- Cross wall between two locker columns of a parcel vehicle; it carries shelves on both faces.
- Datum: vehicle centre, top of the cabinet floor.
- Roof underside at 738. Door seals need the side edges at ±379.5.
- Floor rivets, 4 mm: ±100 and ±300, 13 ahead of the wall.
- Roof studs, neck 2.5: same places, 13 behind. The roof drops on 20 back, then slides forward. A 30 mm strap runs under its middle.
- Shelf rivets: ±40 and ±270 at heights 176, 381, 485, 589; ±240 and ±270 at 693.
- Lengthwise wall, rivets at +28: heights 29, 155, 220, 360, 425, 464, 529, 568, 633, 705.
- Latch posts, M5: ±304 at heights 64, 344, 666.
- Cables pass both upper corners, 15 high.
- Load 330 N, doubled on bumps. Dry.
- 300 a year.

Most of this wall is a hole pattern, so laser-cut sheet suits it: 5052-H32, 1.2 mm, with two folds and no coating. The load is small. Even 660 N over a 759 × 1.2 mm section is under 1 MPa, and the shelves on both faces keep the sheet from buckling.

The foot folds forward and the head folds back, each 22 mm, so that each flange reaches its own row of fixings. Both are 670 mm long and stop short of the side edges.

The head flange has open notches instead of holes. Each is 3 mm wide for the 2.5 mm stud necks and flares towards its rear edge, so the roof finds them as it slides forward. A 34 mm gap in the middle clears the strap.

Outside the flanges, the upper corners are cut down to leave 19 mm under the roof for the cables. Post screws get 6.4 mm holes for self-clinching nuts, as 1.2 mm sheet is too thin to tap.

The part in CadQuery (millimetres):

```python
"""Inner wall. z counts up from the road, so the top of the cabinet floor is at z = 595.6; y counts forward from the middle of the sheet."""

import cadquery as cq

SIDES = (1, -1)  # right, left
HALF = 400  # half the body's width
ROOF_Z = 1335
T = 1.2  # its sheet, also the inside bend radius
FLOOR_Z, TALL, SHORT = 595, 205, 104
DOOR_PITCHES = (TALL, TALL, SHORT, SHORT, SHORT)
LEVELS = [FLOOR_Z + sum(DOOR_PITCHES[:k]) for k in range(6)]
STRAP_W = 30

RIVET_HOLE = 4.2
CLINCH_HOLE = 6.4  # for self-clinching M5 nuts
CARCASS_X, RELIEF = HALF - 20.5, 2 * T + 0.8
FLOOR_TOP, ROOF_IN = FLOOR_Z + T / 2, ROOF_Z - T
WALL_FLANGE, WALL_RIVET_OFF, WALL_RIVET_X, WALL_FLANGE_X = 22, 13, (-300, -100, 100, 300), 335
SHELF_RIVET_X = (40, 270)
TOP_RIVET_X = (240, 270)
RIVET_ROOM = 28
SHELF_RIVETS = [(x, z - RIVET_ROOM) for z in LEVELS[1:] for x in (SHELF_RIVET_X if z < LEVELS[-1] else TOP_RIVET_X)]
CENTRE_TABS = [(max(low + 6, FLOOR_Z + 20), high - RIVET_ROOM - 11 if high < LEVELS[-1] else high) for low, high in zip(LEVELS, LEVELS[1:])]  # between the shelves
CENTRE_RIVETS = [(RIVET_ROOM, z) for low, high in CENTRE_TABS for z in (low + 10, min(high - 10, ROOF_IN - RIVET_ROOM - 5))]
KEYHOLE_NECK = 2.5
POST_SCREW_X = 304
POST_SCREW_Z = (660, 940, 1262)

low, top, strap = FLOOR_TOP + RELIEF, ROOF_IN - RELIEF, STRAP_W / 2 + 2
shoulder, corner_r = top - 16, 3

# the flat sheet, stepped in at the top corners
web = (
    cq.Workplane("XZ")
    .moveTo(-CARCASS_X, low)
    .lineTo(CARCASS_X, low)
    .lineTo(CARCASS_X, shoulder)
    .lineTo(WALL_FLANGE_X + corner_r, shoulder)
    .tangentArcPoint((-corner_r, corner_r))
    .lineTo(WALL_FLANGE_X, top)
    .lineTo(-WALL_FLANGE_X, top)
    .lineTo(-WALL_FLANGE_X, shoulder + corner_r)
    .tangentArcPoint((-corner_r, -corner_r))
    .lineTo(-CARCASS_X, shoulder)
    .close()
    .extrude(T / 2, both=True)
)

# the bent section: top flange to the rear, bottom flange to the front
flanged = (
    cq.Workplane("YZ")
    .moveTo(-WALL_FLANGE, ROOF_IN - T)
    .lineTo(-T / 2 - T, ROOF_IN - T)
    .tangentArcPoint((T, -T))
    .lineTo(-T / 2, FLOOR_TOP + 2 * T)
    .tangentArcPoint((2 * T, -2 * T))
    .lineTo(WALL_FLANGE, FLOOR_TOP)
    .lineTo(WALL_FLANGE, FLOOR_TOP + T)
    .lineTo(T / 2 + T, FLOOR_TOP + T)
    .tangentArcPoint((-T, T))
    .lineTo(T / 2, ROOF_IN - 2 * T)
    .tangentArcPoint((-2 * T, 2 * T))
    .lineTo(-WALL_FLANGE, ROOF_IN)
    .close()
    .extrude(WALL_FLANGE_X, both=True)
)
sheet = web.union(flanged)

# room for the strap in the top flange
sheet = sheet.cut(
    cq.Workplane("XY", origin=(0, -WALL_FLANGE, top))
    .box(2 * strap, WALL_FLANGE + T, ROOF_IN - top, centered=(True, False, False))
)

# open notches in the top flange
wide = KEYHOLE_NECK + 0.5
notch_end = wide / 2 - WALL_RIVET_OFF
notch = (
    cq.Workplane("XY", origin=(0, 0, ROOF_IN - T))
    .polyline([
        (wide / 2 + 2, -WALL_FLANGE),
        (wide / 2, 4 - WALL_FLANGE),
        (wide / 2, notch_end),
        (-wide / 2, notch_end),
        (-wide / 2, 4 - WALL_FLANGE),
        (-wide / 2 - 2, -WALL_FLANGE),
    ])
    .close()
    .extrude(T)
    .edges("|Z and >Y")
    .fillet(wide / 2 - 0.1)
)
for x in WALL_RIVET_X:
    sheet = sheet.cut(notch.translate((x, 0, 0)))

# rivet holes in the bottom flange
sheet = sheet.cut(
    cq.Workplane("XY", origin=(0, 0, FLOOR_TOP))
    .pushPoints([(x, WALL_RIVET_OFF) for x in WALL_RIVET_X])
    .circle(RIVET_HOLE / 2)
    .extrude(T)
)

# holes through the wall
rivets = [(s * x, z) for s in SIDES for x, z in SHELF_RIVETS] + CENTRE_RIVETS
post_screws = [(s * POST_SCREW_X, z) for s in SIDES for z in POST_SCREW_Z]
for d, places in ((RIVET_HOLE, rivets), (CLINCH_HOLE, post_screws)):
    sheet = sheet.cut(cq.Workplane("XZ").pushPoints(places).circle(d / 2).extrude(T, both=True))

result = sheet
```
